- Keeps grinding dust out of a robot's elbow joint, under a plastic cap that dealers take off for repairs.
- It lies on a flat step of the aluminium housing: 85.6 mm across at the inner edge, where a collar rises, and 90 mm at the outer edge.
- The cap's rim presses on it from above. The rim is 86 mm inside and 91 mm outside.
- Six screws on an 80 mm circle hold the cap. Hard stops in the cap take their load and leave 1.2 mm between rim and step.
- The plastic cap must not bow between screws.
- Nothing moves here. The joint runs warm.
- 200 a year.

The gap is fixed by hard stops, so the thickness sets the squeeze. A 1.5 mm sheet in a 1.2 mm gap is pressed by 0.3 mm, or 20 %. That is enough to take up an uneven moulded rim, and the stops prevent anyone from crushing it.

The screws are 40 mm apart, and a stiff gasket would lift the plastic rim between them. Soft silicone pushes back little, stands the warmth and recovers when the cap has been off.

The ring is 85.6 mm inside and 90 outside. The collar centres it, and it ends flush with the housing. At 2.2 mm wide it is too slight to punch cleanly by hand, and 200 a year don't justify a tool, so it is laser cut from sheet.

CAD program (build123d, mm):

```python
"""Elbow cap gasket."""

from dataclasses import dataclass
from build123d import *

@dataclass(frozen=True)
class Port:
    """A socket with a ring of radial screws."""
    d: float
    bore: float
    depth: float
    screws: int
    thread: float
    screw_length: float
    phase: float = 0

    @property
    def angles(self):
        return [self.phase + 360 * k / self.screws for k in range(self.screws)]

    @property
    def index(self):
        """Where the index pin lies, between two screws."""
        return self.phase - 180 / self.screws

    @property
    def mark(self):
        return self.index - 90


LARGE_PORT = Port(d=100, bore=90, depth=15, screws=16, thread=4, screw_length=12)
ELBOW_PORT = Port(d=90, bore=80, depth=15, screws=12, thread=4, screw_length=12, phase=15)


@dataclass(frozen=True)
class Plug:
    """A side-entry socket on a drive board, with its plug in it. It lies along a radius, or so far to the left of it."""
    angle: float
    start: float
    length: float
    width: float
    height: float
    side: float = 0

    @property
    def end(self):
        return self.start + self.length


@dataclass(frozen=True)
class Train:
    """What lies on a joint's axis. z runs from the seam toward the cap; pairs are (from, to)."""
    name: str
    reducer_h: float
    race_h: float
    wave: tuple  # where its hub starts, where its bearing starts, where it ends
    wave_bore: float
    wave_circle: float
    wave_thread: float
    wave_screw: float
    shaft_d: float
    shaft_bore: float
    shaft_flange: tuple  # diameter, thickness
    shaft_flat: float
    ring_seat: float  # diameter of the shaft under the motor's code ring
    plate: float
    seal: tuple  # bore, outside, width
    bearing: str
    bearing_size: tuple  # outside, width, outside of the inner ring
    retainer: tuple  # the front bearing's spiral ring: diameter and width of its groove, its thickness, its radial wall
    spring: tuple  # the rear bearing's wave spring, of three waves: its strip, its free height
    stator: tuple
    bulkhead: tuple
    brake: tuple  # diameter, height, thickness of its ears, length of its screws
    code_ring: float
    tube: tuple  # outside, bore
    tube_seal: tuple  # outside, width
    tube_bearing: str
    tube_bearing_size: tuple  # bore, outside, width, outside of the inner ring
    web: float
    output_dowel: tuple
    post_circle: float
    post_thread: float
    arms: tuple  # width of the rear plate's three arms, radius between them
    heat_boss: tuple  # radius at which it lies under the bridge, length, width
    board_d: float
    riser: float  # radius at which the motor's leads pass the board
    lead_hole: tuple  # in the brake's rim: radius at which it lies, diameter
    lead_slot: tuple  # in the bulkhead, which the motor's plug passes: radius at which it lies, length, width
    chain_plug: Plug
    motor_plug: Plug
    signal_plug: Plug
    supply_pins: tuple  # of the soldered port leads: radius at which they lie, pitch, hole
    motor_pins: tuple
    wires: tuple  # diameters of the supply wires, the signal cable and the motor's three wires
    bend: float

    @property
    def shaft_start(self):
        return self.wave[0] - self.shaft_flange[1]

    @property
    def front_bearing(self):
        return self.reducer_h + SEAL_LIP[1] + self.seal[2] + SEAL_ROOM

    @property
    def retainer_z(self):
        return self.front_bearing + self.bearing_size[1]

    @property
    def rear_bearing(self):
        return self.bulkhead[0] - SPRING_ROOM

    @property
    def brake_top(self):
        return self.bulkhead[1] + self.brake[1]

    @property
    def shaft_end(self):
        """Flush with the face of the motor's code ring."""
        return self.brake_top + RUNNING_GAP + CODE_RING

    @property
    def reader(self):
        return self.shaft_end + READ_GAP + SENSOR[1]

    @property
    def rear_face(self):
        return self.reader + READER_T

    @property
    def output_ring(self):
        """The face of the output's code ring."""
        return self.rear_face + SENSOR[1] + READ_GAP

    @property
    def neck(self):
        """Of the output's code ring, where the bearing lies round it."""
        start = self.output_ring + CODE_RING + RUNNING_GAP
        return start, start + self.tube_bearing_size[2]

    @property
    def rear_top(self):
        return self.rear_face + REAR_T

    @property
    def board(self):
        return self.rear_top + POST_H

    @property
    def tube_start(self):
        return OUTPUT_FACE - self.web - TUBE_COLLAR

    @property
    def lead_pitch(self):
        """Of the chain's three leads, which lie side by side."""
        return (self.wires[0] + self.wires[1] + 0.4) / 2


MOTOR_ANGLE = 120
CHAIN_ANGLE = 240
LARGE_TRAIN = Train("Large", reducer_h=43, race_h=12, wave=(27, 33, 42), wave_bore=29, wave_circle=35, wave_thread=3, wave_screw=10,
                    shaft_d=25, shaft_bore=19, shaft_flange=(42, 5), shaft_flat=11.5, ring_seat=22.5, plate=4, seal=(28, 35, 4),
                    bearing="6805", bearing_size=(37, 7, 28.8), retainer=(38.1, 0.8, 0.64, 2.2), spring=(0.3, 2.5), stator=(54.5, 80.5), bulkhead=(81.5, 90), brake=(54, 12, 2, 8),
                    code_ring=44, tube=(18, 15), tube_seal=(25, 4), tube_bearing="6704", tube_bearing_size=(20, 27, 4, 22.3), web=6, output_dowel=(4, 10),
                    post_circle=62, post_thread=3, arms=(24, 20), heat_boss=(17.5, 7, 18), board_d=70, riser=33.5, lead_hole=(26.5, 6), lead_slot=(25, 17, 7),
                    chain_plug=Plug(CHAIN_ANGLE, 9, 30, 22, 9), motor_plug=Plug(MOTOR_ANGLE, 10.5, 17.5, 12, 5.5), signal_plug=Plug(MOTOR_ANGLE, 17, 10, 9, 5, 11.5),
                    supply_pins=(30.5, 12, 2.2), motor_pins=(17.5, 4, 1.6), wires=(2.8, 2.3, 1.7), bend=8.5)
CODE_RING = 2
READER_T = 0.8
SENSOR = (5, 0.8)
READ_GAP = 0.4
RUNNING_GAP = 0.5  # along the axis, between what turns and what stands
OUTPUT_FACE = -3
TUBE_COLLAR = 2
CAP_STEP = 2
GASKET_T, GASKET_GAP = 1.5, 1.2  # under a cap's rim; the cap's sleeves seat on the housing and leave it this gap
REAR_T = 10.5
POST_H = 3
SEAL_LIP, SEAL_ROOM = (1, 0.5), 0.5  # width and thickness of the lip that the shaft seal is pressed against; a seal's seat is so much deeper than the seal
SPRING_ROOM = 1
REGISTER = (1, 2)  # width and height of the reducer's rim, which centres the bearing flange


@dataclass(frozen=True)
class Joint:
    """One size of joint module."""
    name: str
    train: Train
    output: Port
    d: float
    length: float
    cap: float
    cap_wall: float
    port_z: float
    reducer_d: float
    race_d: float
    gear_set: tuple  # diameter of the flexspline's cup, length of the set
    case_screws: tuple  # circle, number, thread, length
    output_screws: tuple
    stator_d: float
    rotor_d: float
    cup: tuple  # (radius, z) of the wall round reducer and stator, toward the port
    relief: float  # radius of the cored cable way round the motor
    mouth: float
    cap_screws: tuple  # circle, thread, length
    sleeve: tuple  # bore, outside
    dish: float
    ratio: int

    @property
    def top(self):
        return self.length - CAP_STEP + self.cap

    @property
    def spigot(self):
        """The step that centres the cap."""
        return self.d - 2 * self.cap_wall + 0.6

    @property
    def step(self):
        """Where the cap's gasket lies."""
        return self.length - CAP_STEP - GASKET_GAP

    @property
    def seat(self):
        return self.train.reducer_h + self.train.plate

    @property
    def register(self):
        return self.reducer_d - 2 * REGISTER[0]


LARGE = Joint("Large", LARGE_TRAIN, LARGE_PORT, d=100, length=112, cap=24, cap_wall=2.5, port_z=52, reducer_d=85, race_d=63, gear_set=(63.5, 34),
              case_screws=(76, 12, 4, 50), output_screws=(42, 8, 6, 14), stator_d=68, rotor_d=40,
              cup=((46.5, 51), (43, 61), (38.5, 65)), relief=45.5, mouth=83, cap_screws=(90, 3, 25), sleeve=(3.3, 4.5), dish=64, ratio=121)
ELBOW = Joint("Elbow", LARGE_TRAIN, ELBOW_PORT, d=90, length=112, cap=24, cap_wall=2.5, port_z=52, reducer_d=78, race_d=56, gear_set=(50.8, 29),
              case_screws=(69, 8, 4, 50), output_screws=(42, 8, 5, 14), stator_d=60, rotor_d=37,
              cup=((43, 51), (39.5, 61), (34.5, 65)), relief=41, mouth=73, cap_screws=(80, 3, 25), sleeve=LARGE.sleeve, dish=54, ratio=101)


def flat_ring(bore, outside, thickness):
    with BuildPart() as part:
        with BuildSketch():
            Circle(outside / 2)
            Circle(bore / 2, mode=Mode.SUBTRACT)
        extrude(amount=thickness)
    return part.part


j = ELBOW

result = flat_ring(j.spigot, j.d, GASKET_T)
```
